The swing arm of a sprung drive wheel is a 15.9 mm steel plate with a rounded end of 30 mm radius, and it needs a bearing housing there, welded in and centred on the plate. A fixed 20 mm pin runs through a fork that is 84.8 mm wide inside; two flanged bronze bushes, 24 mm outside and 18 mm deep behind 2 mm flanges, go into the housing's ends. The wheel runs 60 mm to one side of the plate's middle with 2.1 kN on it, the pivot also carries 0.8 kN straight down, and the arm swings about 3° either way in a dry factory; 40 a year.

What loads this pivot is mostly the wheel's offset: 2.1 kN × 60 mm = 126 N m, which tries to twist the arm on its pin. Length is the cure. Taking the fork's width less two flanges and 0.4 of play a side gives 80, and puts the bushes' centres 62 apart. The couple is then 2.0 kN on each, and with half the vertical load about 7 MPa on 20 × 18 of bronze. A boss half as long would have its bushes 22 apart and carry 5.7 kN.

It is turned from S235 bar, which welds readily to the plate. An outside of 42 leaves a 9 mm wall round the 24 bore, and still leaves the plate's rounded end almost 9 mm of land. Welding draws the bore, so it is reamed afterwards. Chamfers of 0.8 lead the bushes in.

The part in CadQuery (millimetres):

```python
"""Pivot boss."""

import cadquery as cq

BUSH_D = 24
BOSS_D = 42
BOSS_L = 80
BOSS_LEAD = 0.8

result = (
    cq.Workplane("XY")
    .circle(BOSS_D / 2)
    .extrude(BOSS_L)
    .faces("<Z or >Z")
    .edges()
    .chamfer(1)
    .cut(cq.Workplane("XY").circle(BUSH_D / 2).extrude(BOSS_L))
    .edges("%CIRCLE")
    .edges(cq.selectors.RadiusNthSelector(0))
    .chamfer(BOSS_LEAD)
)
```
